Dust and fingers must stay off a ball screw whose carriage runs beneath a fixed lid. Design that lid, 12 a year.

It rests on two end plates. From the motor-side end, their ledges run from 0 to 10 mm and from 525 to 533 mm, and are flat over a width of 82 mm. Each has two M3 threads at ±27 mm from the centreline, 5 and 529 mm along. The ledges lie 7.5 mm above the carriage's flat top. On either side of the lid the carriage rises 19 mm above that top; those two walls are 106 mm apart and must pass freely. Beneath them the base's fixed side walls stand 103 mm apart inside, and end 8 mm below the carriage's flat top. Nothing can support the lid between the ledges. A careless touch of 20 N in the middle must not press it onto the carriage. The workshop is dry.

A flat 2.5 mm strip over a 515 mm span would bend 6.1 mm under the touch. It has 7.5 mm of room, so it would clear, but it would leave 15.5 mm open over each side wall of the base. So the edges curl down, which narrows that opening and stiffens the lid. With an outside radius of 10.5 mm they lift the section's stiffness from about 134 to 740 mm⁴. A touch of 20 N then bends it 20 x 515³ / (48 x 70,000 x 740) = 1.1 mm. The edges hang 1.5 mm above the carriage, so it just clears if the lid is straight. Its own weight takes another 0.1 mm, which leaves under 0.3 mm, and a sawn extrusion can bow by more. Lay a straightedge on each lid, and straighten any that sags by over 0.2 mm. A heavier lean would touch.

The shape is constant from end to end, which suits an extrusion in 6063-T6, sawn to 533 mm. Folded sheet would also work, but the extrusion gives a smooth crown without bend marks.

The lid is 102.6 mm wide, which leaves 1.7 mm to each carriage wall. Ahead of and behind the carriage, a slot of 8 + 1.5 = 9.5 mm stays open along each side, between the lid's edge and the base's wall. So the lid keeps out falling dirt, but neither fine dust nor a fingertip. The carriage runs through that slot, so no change to the lid can close it. Brushes along its edges would let the carriage pass, but a finger pushes them aside and fine dust sifts between the bristles. So the lid alone misses the need, and the lead engineer must choose the cure before it is made. One is a closed housing around the axis and all that its carriage bears, with seals on its joints and door, and a door that stays locked until the drive stands still, and keeps it from starting until the door is shut and locked again. It keeps out both dust and fingers, and the lid stays as it is. The other does without this lid: bellows from the carriage to both end plates cover the screw. They need a longer base, for room to fold, and a guard must still stop the drive before a hand gets to the carriage. I advise the housing, since it does both jobs and leaves the axis alone. The model below holds only the lid, without either cure. Four 3.4 mm holes take the M3 screws.

The part in build123d (millimetres):

```python
"""Wide cover. z runs along it from the motor-side end and y is up; the carriage's flat top lies at y = 60."""

import math
from typing import NamedTuple
from build123d import *

NY = (0, -1, 0)
LOW = (Align.CENTER, Align.CENTER, Align.MIN)
BOTH = (-1, 1)
CLEAR = {3: 3.4, 4: 4.5, 5: 5.5, 6: 6.6, 8: 9, 12: 13.5}  # ISO 273 medium
DOWEL_SLOT_PLAY, DOWEL_SLOT_TRAVEL = 0.03, 2  # across the slot and along it
PLATE_5 = 4.76


class Holes(NamedTuple):
    """Like holes: where they start, the way they run, diameter and depth."""

    points: list
    along: tuple
    d: float
    depth: float
    pitch: float = 0  # tapped
    drilled: float = 0  # depth of a blind hole's drill
    flat: bool = False  # its floor is flat
    seat: tuple = None  # counterbore: diameter, depth
    sink: float = 0  # countersink diameter
    reamed: bool = False
    slotted: bool = False  # the second is a slot that points at the first


def plain(points, along, d, depth, seat=None):
    return Holes(points, along, d, depth, seat=seat)


def moved(point, way, distance):
    return tuple(p + w * distance for p, w in zip(point, way))


BUFFER_L = 25
FLANGE_T = 10
NUT_ROOM = FLANGE_T + PLATE_5
SLIDER_HOLES = (43, 25)  # half pitches across and along
COVER_FLAT, COVER_TOP, COVER_T, COVER_R, COVER_EDGE, COVER_SCREW_X = 26, 70, 2.5, 10.5, 61.5, 12
BLOCK_LEDGE = 10
TAIL_LEDGE = 8


class Guide(NamedTuple):
    """Two profile rails of size 15 with their blocks."""

    x: float  # a rail's middle
    floor: float  # its seat
    h: float
    pitch: float
    short: float  # a rail is so much shorter than its base
    thread: int
    screws: tuple  # lengths: in the rail, in the block
    hole: float
    seats: tuple  # counterbores: in the rail, in the carriage
    block_w: float
    block_l: float
    block_steel: float
    block_h: float
    block_gap: float
    block_holes: tuple  # their pitches across and along, their depth
    zs: tuple  # the blocks on a rail, from the carriage's middle


class Actuator(NamedTuple):
    """One size of the ball screw axis."""

    name: str
    stroke: float
    overrun: float  # from each end of the stroke to the buffer
    lead: float
    guide: Guide
    carriage: float
    mounts: tuple  # half their pitch across, and their places along the base
    dowels: tuple  # under the base: x, z
    bed: float = 0  # depth of the hollow bed that takes the twist
    wider: float = 0  # on each side
    load: tuple = SLIDER_HOLES
    load_at: float = 0
    tail_buffer: float = BUFFER_L

    @property
    def length(self):
        return math.ceil(BUFFER_L + self.stroke + 2 * self.overrun + self.carriage + NUT_ROOM + self.tail_buffer)

    @property
    def rail(self):
        return self.length - self.guide.short

    def across(self, x, *ys):
        """Places on both sides, which move out with the width."""
        return [(s * (x + self.wider), y) for s in BOTH for y in ys]


HEAVY = Guide(
    x=33.5, floor=12, h=15, pitch=60, short=15, thread=4, screws=(20, 25), hole=4.5, seats=((7.5, 5.3), (7.5, 4)),
    block_w=34, block_l=61.4, block_steel=39.4, block_h=24, block_gap=4.3, block_holes=(26, 26, 6), zs=(-38, 38),
)
WIDE = Actuator("Wide", stroke=300, overrun=5, lead=20, guide=HEAVY, carriage=140, mounts=(HEAVY.x, (73, 173, 465)), dowels=((0, 73), (0, 465)), bed=12, wider=15, load=(58, 38), load_at=-23)


def cover_length(size):
    return size.length + BLOCK_LEDGE + TAIL_LEDGE


def cover_holes(size):
    return {"screws": plain([(*p, z) for p in size.across(COVER_SCREW_X, COVER_TOP) for z in (BLOCK_LEDGE / 2, cover_length(size) - TAIL_LEDGE / 2)], NY, CLEAR[3], COVER_T)}


def cut_holes(groups):
    """Drills, counterbores, countersinks, reams and taps the piece that is being built."""
    for holes in groups.values() if isinstance(groups, dict) else groups:
        def spots(depth=0):
            return Locations(*[Plane(moved(p, holes.along, depth), z_dir=holes.along) for p in round_ones(holes)])

        if holes.slotted:
            extrude(dowel_slot(holes), holes.depth, dir=holes.along, mode=Mode.SUBTRACT)
        with spots():
            Cylinder(holes.d / 2, holes.depth, align=LOW, mode=Mode.SUBTRACT)
            if holes.seat:
                Cylinder(holes.seat[0] / 2, holes.seat[1], align=LOW, mode=Mode.SUBTRACT)
            if holes.sink:
                Cone(holes.sink / 2, holes.d / 2, (holes.sink - holes.d) / 2, align=LOW, mode=Mode.SUBTRACT)
            if holes.drilled > holes.depth:
                Cylinder(drill_size(holes) / 2, holes.drilled, align=LOW, mode=Mode.SUBTRACT)
        if holes.drilled and not holes.flat:
            with spots(holes.drilled):
                Cone(drill_size(holes) / 2, 0, 0.3 * drill_size(holes), align=LOW, mode=Mode.SUBTRACT)


def round_ones(holes):
    return holes.points[:1] if holes.slotted else holes.points


def dowel_slot(holes):
    hole, middle = (Vector(p) for p in holes.points)
    with BuildSketch(Plane(middle, x_dir=hole - middle, z_dir=holes.along)) as slot:
        SlotCenterToCenter(DOWEL_SLOT_TRAVEL, holes.d + DOWEL_SLOT_PLAY)
    return slot.sketch


def drill_size(holes):
    return round(holes.d - holes.pitch + 0.001, 1) if holes.pitch else holes.d - 0.2 * holes.reamed


def cover_section(size):
    flat = 2 * (COVER_FLAT + size.wider)
    with BuildSketch() as section:
        with Locations((0, COVER_TOP - COVER_R)):
            SlotCenterToCenter(flat, 2 * COVER_R)
            SlotCenterToCenter(flat, 2 * (COVER_R - COVER_T), mode=Mode.SUBTRACT)
        with Locations((0, COVER_EDGE)):
            Rectangle(2 * flat, 2 * COVER_R, align=(Align.CENTER, Align.MIN), mode=Mode.INTERSECT)
    return section.sketch


size = WIDE

with BuildPart() as cover:
    extrude(cover_section(size), cover_length(size))
    cut_holes(cover_holes(size))

result = cover.part
```
